Each prosthetic leg has a knee damper and an ankle damper, and one eye design is to end both rods, which makes 2,000 eyes a year. From the pin's axis, the rod's 10 mm shoulder seats at 18 mm, with an M8 × 1 stud reaching 8 mm on toward the pin; the 8 mm pin runs in a pressed bush, 10 mm outside and 12 mm long, in forks 12.4 mm wide. At the knee the eye turns about 140° on its pin, and with the leg straight the rod leans 4.6° toward the fork's end wall, which lies 8.5 mm from the pin's axis. Thrust reaches 7.4 kN at the knee, and the ankle pulls and pushes with 3.7 kN.

One eye for both rods is sized by the knee's thrust and by the ankle's pull. I mill it from stainless 316 flat bar, 12 mm thick, so the bush is supported over its full length. The bush then carries 7.4 kN on 8 × 12 mm, or 77 MPa.

The head is a 7.25 mm radius round a 10 mm reamed hole. That leaves 2.25 mm of wall: the ankle's 3.7 kN pull, on two sections of 27 mm² each, is about 69 MPa, and the wall clears the fork's end by more than 1 mm.

Toward the rod the sides run straight to a foot 13 mm wide, enough to seat the 10 mm shoulder. At 4.6° of lean its corner reaches about 7.9 mm, still inside 8.5.

The thread is blind with a flat-bottomed tap hole. It stops 1.9 mm short of the bush's seat, so the seat stays whole.

The model, in build123d:

```python
"""Rod eye."""

import math
from collections import namedtuple
from build123d import *

X, Y, Z = Vector(1, 0, 0), Vector(0, 1, 0), Vector(0, 0, 1)
COARSE = {2: 0.4, 2.5: 0.45, 3: 0.5, 4: 0.7, 5: 0.8, 6: 1, 8: 1.25}  # ISO 261 pitches
FINE = 1  # pitch of the fine threads
Bore = namedtuple("Bore", "at way d depth kind pitch lead past blunt core", defaults=("drill", None, 0, None, False, None))
BUSH_D = 10
EYE_W = 12
EYE_R = 7.25
EYE_L = 18
ROD_THREAD = 8
ROD_STUD = 8
EYE_BORES = [Bore((0, EYE_W / 2, 0), -Y, BUSH_D, EYE_W + 1, "ream", lead=0.4), Bore((0, 0, -EYE_L), Z, ROD_THREAD, ROD_STUD + 1.5, "tap", FINE, past=1.6, blunt=True)]  # the thread is blind, so the bush's seat is whole


def outline(corners):
    """A polygon; a third number rounds that corner."""
    with BuildSketch() as sketch:
        with BuildLine():
            Polyline(*[c[:2] for c in corners], close=True)
        make_face()
        for u, v, radius in (c for c in corners if len(c) > 2):
            fillet(sketch.vertices().sort_by_distance((u, v, 0))[0], radius)
    return sketch.sketch


def belt(*circles):
    """The outline that a belt takes round circles (u, v, radius), listed anticlockwise."""
    spans = []
    for (u0, v0, r0), (u1, v1, r1) in zip(circles, [*circles[1:], circles[0]]):
        spans.append(math.atan2(v1 - v0, u1 - u0) - math.acos((r0 - r1) / math.hypot(u1 - u0, v1 - v0)))
    rim = lambda c, a: (c[0] + c[2] * math.cos(a), c[1] + c[2] * math.sin(a))
    with BuildSketch() as sketch:
        with BuildLine():
            for k, circle in enumerate(circles):
                wrap = (spans[k] - spans[k - 1]) % math.tau
                ThreePointArc(rim(circle, spans[k - 1]), rim(circle, spans[k] - wrap / 2), rim(circle, spans[k]))
                Line(rim(circle, spans[k]), rim(circles[(k + 1) % len(circles)], spans[k]))
        make_face()
    return sketch.sketch


def prism(sketch, axis, start, end, mode=Mode.ADD):
    """Extrudes a sketch along "x" (drawn as y, z), "y" (x, z) or "z" (x, y)."""
    plane, way = {"x": (Plane.YZ, X), "y": (Plane.XZ, Y), "z": (Plane.XY, Z)}[axis]
    return extrude(Pos(way * start) * (plane * sketch), amount=end - start, dir=way, mode=mode)


POINT, REAM_STOCK, REAM_PAST = 0.3, 0.2, 0.6  # a drill's cone in diameters; what a reamer takes; how far its drill goes on
LEAD_IN = math.tan(math.radians(30))


def thread_of(bore):
    """Pitch, tap drill and drilled depth of a tapped hole."""
    pitch = bore.pitch or COARSE[bore.d]
    return pitch, bore.core or round(bore.d - pitch, 2), bore.depth + (bore.past or 3 * pitch)


def pointed(bore):
    return bore.kind in ("drill", "ream", "tap") and bore.d < 16 and not bore.blunt


def drill(bores):
    """Cuts a table of holes."""
    for b in bores:
        r = b.d / 2
        wall = [(r + b.lead, 0), (r, b.lead), (r, b.depth)] if b.lead else [(r, 0), (r, b.depth)]
        if b.kind == "tap":
            _, core, deep = thread_of(b)
            wall += [(core / 2, b.depth), (core / 2, deep)]
        elif b.kind == "ream":
            wall += [(r - REAM_STOCK / 2, b.depth), (r - REAM_STOCK / 2, b.depth + REAM_PAST)]
        elif b.kind == "sink":
            wall = [(r, 0), (r - b.depth, b.depth)]
        elif b.kind == "cone":
            wall = [(r, 0), (r - b.depth * LEAD_IN, b.depth)]
        section = outline([(0, 0), *wall, (0, wall[-1][1] + pointed(b) * 2 * POINT * wall[-1][0])])
        revolve(Plane(origin=b.at, z_dir=b.way).location * (Plane.XZ * section), Axis(b.at, b.way), mode=Mode.SUBTRACT)


with BuildPart() as eye:
    prism(belt((0, 0, EYE_R), (-5.5, 1 - EYE_L, 1), (5.5, 1 - EYE_L, 1)), "y", -EYE_W / 2, EYE_W / 2)
    drill(EYE_BORES)

result = eye.part
```
